Needed: a cover for the gap between a welding torch's collision sensor and the nut that holds the torch. Spatter and dust must stay out, and the torch must still be free to give way when it hits something.

Positions count forward along the common axis from the sensor's front face.
- Sensor: a cylinder of 56 mm diameter, free to hold on to for 33 mm behind its face
- Nut: 36 mm diameter, round from 30 to 37 mm; a hexagon for the spanner starts there and must stay free
- In a collision the nut tips up to 10° any way about a point 13 mm behind the face, or moves back up to 8 mm. The cover must yield and recover.
- At rest it must not press on the nut, or it would disturb the sensor.
- A bracket passes 44 mm from the axis behind the face.
- It comes off by hand for service.
- Yearly need: 5,000

The nut can swing about 8 mm sideways (43 mm × tan 10°), so a rigid cover would need a wide open gap. A rubber one can sit close and give way. It is compression moulded in NBR; one core forms the inside and the mouth, and the soft part is stretched off it.

The rear bore is 54 mm on the 56 mm sensor, so the hood holds by its own stretch over 32 mm and pulls off by hand. The wall there is mostly 4.1 to 4.5 mm, and the outside, 31.5 mm from the axis as moulded and about 32.4 mm once stretched on, stays clear of the bracket.

Ahead of the sensor the wall thins to about 3 mm, so this part flexes first. It closes to a 3 mm lip with a 37 mm mouth, which leaves 0.5 mm all round the nut: no contact at rest, and little room for spatter. The front ends at 34 mm, 3 mm short of the hexagon.

The part in CadQuery (millimetres):

```python
"""Hood. Its axis is Z, with +Z forward; the sensor's front face lies at z = 240."""

import math
import cadquery as cq


def outline(points):
    """A polygon with round corners, in XZ; a point may carry a radius of its own."""
    spots = [cq.Vector(p[0], p[1]) for p in points]
    sketch = cq.Workplane("XZ").moveTo(*points[0])
    for k in range(1, len(points)):
        here = spots[k]
        if len(points[k]) == 2:
            sketch = sketch.lineTo(here.x, here.y)
            continue
        r = points[k][2]
        a = (spots[k - 1] - here).normalized()
        b = (spots[(k + 1) % len(spots)] - here).normalized()
        half = a.getAngle(b) / 2
        start = here + a * (r / math.tan(half))
        middle = here + (a + b).normalized() * (r / math.sin(half) - r)
        end = here + b * (r / math.tan(half))
        sketch = sketch.lineTo(start.x, start.y).threePointArc((middle.x, middle.y), (end.x, end.y))
    return sketch.close()


def turned(profile):
    """A profile of (radius, height) revolved about Z."""
    return outline(profile).revolve(360, (0, 0), (0, 1))


SENSOR_X = (150, 235)
SENSOR_D = 56
HOOD_X = (208, 274)
CLAMP_D = 36
SPRING, SPRING_X = (3.8, 40, 3, 52, 36), 185  # wire, outside, working coils, free and fitted length
SENSOR_TRAVEL = 8
PISTON_X = (SPRING_X + SENSOR_TRAVEL, SPRING_X + SPRING[4] + 3.5)
SEAT_PIN = (5, 12)
SEAT_PIN_X = PISTON_X[1] + SEAT_PIN[0] / 2
SEAT_X = (SEAT_PIN_X + 1, SENSOR_X[1] + 2.5)
CAP_X = (SENSOR_X[1] - 12, SEAT_X[1] + 2.5)


def hood_profile():
    """The outside and the inside, as (radius, z)."""
    x0, x1 = HOOD_X
    r, mouth = SENSOR_D / 2, CLAMP_D / 2 + 0.5
    return ([(r + 3.5, x0), (r + 3.1, x0 + 29, 0.8), (r + 1.7, x0 + 29.5), (r + 1.6, x0 + 35, 1), (r + 0.3, x0 + 37, 1), (r - 1.5, x1, 5), (mouth, x1)],
            [(mouth, x1 - 3), (r - 4.5, x1 - 3, 2), (r - 2.5, CAP_X[1] + 3), (r - 1, CAP_X[1]), (r - 1, x0)])


outside, inside = hood_profile()
result = turned(outside + inside)
```
